This gear drives the hollow input of a robot's first-axis reducer; 300 a year. Heights are from the input's end face, upward.

- **Input:** 92 outside, 67 bore, six M5 threads 13 deep on an 81 circle.
- **Fixed cable tube** through the middle: 65 outside.
- **Round the input:** a bore of 101 from −8 to −2, then 104 up to 10.
- **Nine screw heads,** 18 across on a 136 circle, tops at 22.
- **Pinion:** module 2, 28 teeth, 20°, heights 28 to 46, 108 from the axis.
- **Chamber:** 158 bore from 10 to 26, then 170; ceiling at 49.

It carries 75 N m at peak and turns at up to 1,070 rpm both ways, in grease. Play here shows at the tool 2 m out, divided by the reducer's 36.75.

A centre distance of 108 at module 2 gives 108 teeth in all, so this gear has 80. Its tips are 164 across, 3 mm clear of the chamber.

The shape is a hub with a rim on top. The 100 mm hub passes the narrow bore, and the toothed rim, from 29 to 45, lies 7 mm above the screw heads and 3 mm above the chamber's step. A lip 3 mm deep fits over the input's outside and centres the gear. The 67 bore clears the fixed tube by 1 mm all round. Six M5 heads are sunk into the rim.

The tooth force is 75 / 0.08 = 940 N, about 70 MPa of bending over 16 mm. Wear decides the steel: 16MnCr5, with case-hardened teeth and the pilot ground afterwards. The hob runs out freely above and below the rim. The teeth are 0.1 mm thin for running play.

CAD program (build123d, mm):

```python
"""J1 centre gear. The input's end face, the brief's zero height, is at z = 187."""

import math
from collections import namedtuple
from functools import cache
from build123d import *

LEAD_IN = 0.5
RUN = 0.05  # on the radius: running play, and the play of large pilots
RAMP, RAMP_ANGLE = 2, 30  # the lead-in of a bore that an O-ring must enter
PITCH = {3: 0.5, 4: 0.7, 5: 0.8, 6: 1, 8: 1.25, 10: 1.5, 12: 1.75, 16: 2}
CLEAR = {3: 3.4, 4: 4.5, 5: 5.5, 6: 6.6, 8: 9, 10: 11, 12: 13.5, 16: 18}
TAP_DRILL = {3: 2.5, 4: 3.3, 5: 4.2, 6: 5, 8: 6.8, 10: 8.5, 12: 10.2, 16: 14}
POINT, JIG_POINT = math.tan(math.radians(20)), math.tan(math.radians(31))  # a 140 degree drill, and the 118 degree one before a reamer
Z = Vector(0, 0, 1)
Holes = namedtuple("Holes", "way at d depth tap through head thread ream", defaults=(False, False, None, 0, False))  # head: a counterbore's diameter, and its rise above the mouth; thread: its length, where the core runs on
Bore = namedtuple("Bore", "way at d rise cored fit ramp", defaults=(0, 0, False))  # fit: the length of the seat above the floor
LeadIn = namedtuple("LeadIn", "way at d")


def cleared(way, at, m, depth, head=None):
    return Holes(way, at, CLEAR[m], depth, False, True, head)


def polar(r, angle, centre=(0, 0)):
    return centre[0] + r * math.cos(math.radians(angle)), centre[1] + r * math.sin(math.radians(angle))


def circle_of(pcd, count, first=0, centre=(0, 0)):
    return [polar(pcd / 2, first + 360 * k / count, centre) for k in range(count)]


def at_z(z, points):
    return [Vector(x, y, z) for x, y in points]


def arcs_of(outline):
    """Start, middle and end of each arc."""
    normals = [math.atan2(b[1] - a[1], b[0] - a[0]) - math.acos((a[2] - b[2]) / math.dist(a[:2], b[:2])) for a, b in zip(outline, outline[1:] + outline[:1])]
    arcs = []
    for k, (x, y, r) in enumerate(outline):
        start, end = normals[k - 1], normals[k]
        sweep = (end - start) % math.tau if r > 0 else -((start - end) % math.tau)
        arcs.append([(x + r * math.cos(start + sweep * t), y + r * math.sin(start + sweep * t)) for t in (0, 0.5, 1)])
    return arcs


def sketch(outline, plane=Plane.XY, height=0):
    if len(outline) == 1:
        x, y, r = outline[0]
        return plane.offset(height) * Face(Wire.make_circle(r, Plane((x, y, 0))))
    arcs, edges = arcs_of(outline), []
    for arc, following in zip(arcs, arcs[1:] + arcs[:1]):
        edges += [Edge.make_three_point_arc(*arc), Edge.make_line(arc[2], following[0])]
    return plane.offset(height) * Face(Wire(edges))


def polygon(points, plane=Plane.XY, height=0):
    return plane.offset(height) * Face(Wire.make_polygon(points))


def half_section(profile):
    """(r, z) points, to be revolved about z."""
    return polygon(profile, Plane.XZ)


def broken(profile):
    """A profile whose corners (r, z, c) are chamfered by c."""
    points = []
    for before, here, after in zip(profile[-1:] + profile[:-1], profile, profile[1:] + profile[:1]):
        if len(here) == 2:
            points.append(here)
            continue
        for other in (before, after):
            share = here[2] / math.dist(here[:2], other[:2])
            points.append((here[0] + (other[0] - here[0]) * share, here[1] + (other[1] - here[1]) * share))
    return points


@cache
def hole_shape(d, depth, tap, through, head, thread, ream):
    r, core = d / 2, TAP_DRILL[d] / 2 if tap else d / 2
    mouth = [(0, head[1]), (head[0] / 2, head[1]), (head[0] / 2, 0), (r, 0)] if head else [(0, 0.5), (r, 0.5)]
    drilled = depth + 3 * PITCH[d] if tap else depth
    foot = [(r, -depth - 1), (0, -depth - 1)] if through else [(r, -depth)] + [(core, -depth), (core, -drilled)] * tap + [(0, -drilled - core * (JIG_POINT if ream else POINT))]
    if thread:
        foot = [(r, -thread), (core, -thread), (core, -depth - 1), (0, -depth - 1)]
    return Solid.revolve(half_section(mouth + foot), 360, Axis.Z)


def machine(*features):
    """Takes the features off the part that is being built: faces and bores first, then all holes."""
    holes = []
    for f in features:
        if isinstance(f, Holes):
            holes += [Plane(p, z_dir=f.way).location * hole_shape(*f[2:]) for p in f.at]
        elif isinstance(f, LeadIn):
            add(Solid.make_cone(f.d / 2 + LEAD_IN, f.d / 2 - LEAD_IN, 2 * LEAD_IN, Plane(f.at, z_dir=-f.way)), mode=Mode.SUBTRACT, clean=False)
        elif isinstance(f, Bore):
            r = f.d / 2
            deep, wide = (RAMP, RAMP * math.tan(math.radians(RAMP_ANGLE))) if f.ramp else (LEAD_IN, LEAD_IN)
            wall = [(r, f.fit - deep), (r + wide, f.fit), (r, f.fit)] if f.fit else []
            wall += [(r, f.rise)] * (f.rise > f.fit)
            add(Plane(f.at, z_dir=f.way) * Solid.revolve(half_section([(0, 0), (r, 0), *wall, (0, f.rise)]), 360, Axis.Z), mode=Mode.SUBTRACT, clean=False)
        else:
            add(Solid.extrude(sketch(f.outline, f.plane), f.way * f.rise), mode=Mode.SUBTRACT, clean=False)
    if holes:
        add(holes, mode=Mode.SUBTRACT, clean=False)


Gear = namedtuple("Gear", "module teeth z0 z1 backlash")
J1_GEAR = Gear(2, 80, 216, 232, 0.1)
TUBE_D = 65
J1_HOLLOW = TUBE_D / 2 + 1
CENTRE_SCREWS = circle_of(81, 6)
CENTRE_GEAR = [(J1_HOLLOW, 187, LEAD_IN), (46 + RUN, 187), (46 + RUN, 184, LEAD_IN), (50, 184, LEAD_IN), (50, J1_GEAR.z0), (82, J1_GEAR.z0, LEAD_IN), (82, J1_GEAR.z1, LEAD_IN), (J1_HOLLOW, J1_GEAR.z1, LEAD_IN)]
CENTRE_HOLES = cleared(Z, at_z(217, CENTRE_SCREWS), 5, 30, (10, 16))


def flank(module, teeth, backlash):
    """Radius and half angle of an involute tooth of 20 degrees, from root to tip."""
    pitch = module * teeth / 2
    base, root, tip = pitch * math.cos(math.radians(20)), pitch - 1.25 * module, pitch + module
    involute = lambda r: math.tan(a := math.acos(min(base / r, 1))) - a
    half = (math.pi * module / 2 - backlash) / (2 * pitch) + involute(pitch)
    start = max(base, root)
    return [(r, half - involute(r)) for r in [root] * (root < base) + [start + (tip - start) * t for t in (0, 0.3, 0.65, 1)]]


def gear_sketch(gear, height):
    side, edges = flank(gear.module, gear.teeth, gear.backlash), []
    side[-1] = (side[-1][0] + 0.05, side[-1][1] - 0.02 / side[-1][0])  # the blank sets the tips
    for k in range(gear.teeth):
        middle, step = math.tau * k / gear.teeth, math.tau / gear.teeth
        up, down, following = ([Vector(*polar(r, math.degrees(middle + turn + way * a)), height) for r, a in side] for turn, way in ((0, -1), (0, 1), (step, -1)))
        for points in (up, down):
            edges += [Edge.make_line(*points[:2])] * (len(points) > 4) + [Edge.make_three_point_arc(points[-4], points[-2], points[-1])]
        edges += [Edge.make_line(up[-1], down[-1]), Edge.make_line(down[0], following[0])]
    return Face(Wire(edges))


def cut_teeth(gear):
    rim = sketch([(0, 0, gear.module * (gear.teeth / 2 + 3))], height=gear.z0)
    add(Solid.extrude(Face(rim.outer_wire(), [gear_sketch(gear, gear.z0).outer_wire()]), Z * (gear.z1 - gear.z0)), mode=Mode.SUBTRACT, clean=False)


with BuildPart() as gear:
    revolve(half_section(broken(CENTRE_GEAR)), Axis.Z)
    machine(CENTRE_HOLES)
    cut_teeth(J1_GEAR)

result = gear.part
```
